Between five push keys and the switches on a circuit board, something has to hold each key out, stop rattle and pass on the press. Datum: the board's front face and the middle switch; heights toward the keys.
- Switches: one in the middle and four at 10.2 mm, up, down, left and right. Each is 6 x 6 mm, with its plunger top at 5.0 mm, and clicks at 1.6 N after 0.25 mm.
- Their legs stick out sideways on the middle, upper and lower switch, and up and down on the left and right ones.
- A frame over the board has its rear face at 2.5 mm and a window 8.1 mm square over each switch. Screw heads, 3.8 mm across, stand on that face at (±12.3, ±12.3).
- Key tips: at 7.3 mm at rest; they travel 1.2 mm.
- No switch may stay pressed with 0.4 mm of tolerance either way.
- A child's finger works it: under 3 N.
- 60,000 a year.

Five springs would be five loose parts. One silicone mat, pressed in a mould, does their work and takes up tolerances.

Over each switch stands a hood, 7.8 mm square, with 0.6 mm walls and a 0.8 mm roof. The roof's pad, 4 mm across, stands 0.45 mm too high for its key, so the key is always pushed out, by an estimated 0.3 N. At rest 0.3 mm stays free over the plunger. With about 0.2 mm lost in the rubber and 0.25 mm in the switch, the click comes near 0.75 mm, well before 1.2 mm. The force is estimated at 2.2 N.

Two feet beside each switch, on the sides without legs, stand on the board. They are 0.3 mm too long, so they press the 0.8 mm sheet against the frame. The sheet is a cross with a wider middle, which clears the four screw heads.

The model, in CadQuery:

```python
"""Key mat. Its hoods drop into the frame's windows, and each stands on the main board by two feet, on the sides where its switch has no legs.

The board's front face lies at y = -23.6, and the middle switch at x = 0, z = 50.5. The keys lie toward -y.
"""

import math
import cadquery as cq

WALL = 1.8
LEAD_IN = 0.3
KEY_Z = 50.5
KEY_INNER_R = 6.8
KEY_OUTER_R = 13.6
KEY_PITCH = (KEY_INNER_R + KEY_OUTER_R) / 2
KEYS = {"Talk": None, "Next": 0, "Chat": 90, "Back": 180, "Play": 270}  # the way from the middle key, in degrees: 0 is +x, 90 is +z
SWITCH_H = 5
SWITCH_W = 6
KEY_FREE = 0.3
KEY_PRELOAD = 0.45
MAT_T, MAT_ARMS, MAT_MIDDLE, MAT_FOOT, MAT_SQUEEZE = 0.8, (31, 10.4), 17, (4, 1), 0.3
HOOD_W, HOOD_WALL, HOOD_ROOF, BUFFER_D, BUFFER_T = SWITCH_W + 1.8, 0.6, 0.8, 4, 2
FRAME_Y = -27.9
MAIN_Y = -23.6
HOOD_Y = MAIN_Y - SWITCH_H - KEY_FREE - KEY_PRELOAD  # the underside of the key mat's roofs, unloaded


def at_y(y):
    """The plane at y: sketches on it are in x and z, and extrude toward the keys."""
    return cq.Workplane("XZ", origin=(0, y, 0))


def key_at(name):
    """The middle of a key, in x and z."""
    reach, angle = (0, 0) if KEYS[name] is None else (KEY_PITCH, math.radians(KEYS[name]))
    return round(reach * math.cos(angle), 6), round(KEY_Z + reach * math.sin(angle), 6)


def switch_turn(name):
    """How far the switch under a key is turned on the board."""
    return 90 * (KEYS[name] in (0, 180))


def rounded_rect(width, height, radius):
    """A rectangle with rounded corners."""
    return cq.Sketch().rect(width, height).vertices().fillet(radius)


def mat_hollows(grow=0):
    """The rooms for the switches in the key mat, that much larger."""
    roof = HOOD_Y - grow
    wide = HOOD_W - 2 * HOOD_WALL + 2 * grow
    return (
        at_y(roof)
        .pushPoints([key_at(name) for name in KEYS])
        .placeSketch(rounded_rect(wide, wide, 0.4 + grow))
        .extrude(roof - MAIN_Y)
    )


seat = FRAME_Y + WALL
keys = [key_at(name) for name in KEYS]

mat = (
    at_y(seat)
    .pushPoints([(0, KEY_Z)])
    .placeSketch(rounded_rect(MAT_MIDDLE, MAT_MIDDLE, 1.5))
    .extrude(-MAT_T)
)
for width, height in (MAT_ARMS, MAT_ARMS[::-1]):
    mat = mat.union(
        at_y(seat)
        .pushPoints([(0, KEY_Z)])
        .placeSketch(rounded_rect(width, height, 1.5))
        .extrude(-MAT_T)
    )

foot_reach = (HOOD_W - 2 * HOOD_WALL + MAT_FOOT[1]) / 2
for name in KEYS:
    mat = mat.union(
        at_y(seat)
        .center(*key_at(name))
        .transformed(rotate=(0, 0, switch_turn(name)))
        .pushPoints([(0, -foot_reach), (0, foot_reach)])
        .rect(*MAT_FOOT)
        .extrude(seat - MAIN_Y - MAT_SQUEEZE)
    )

hoods = (
    at_y(seat)
    .pushPoints(keys)
    .placeSketch(rounded_rect(HOOD_W, HOOD_W, 0.4 + HOOD_WALL))
    .extrude(seat - HOOD_Y + HOOD_ROOF)
)
mat = mat.union(hoods).faces("<Y").edges().fillet(LEAD_IN)

buffers = at_y(HOOD_Y).pushPoints(keys).circle(BUFFER_D / 2).extrude(BUFFER_T)
result = mat.union(buffers).cut(mat_hollows())
```
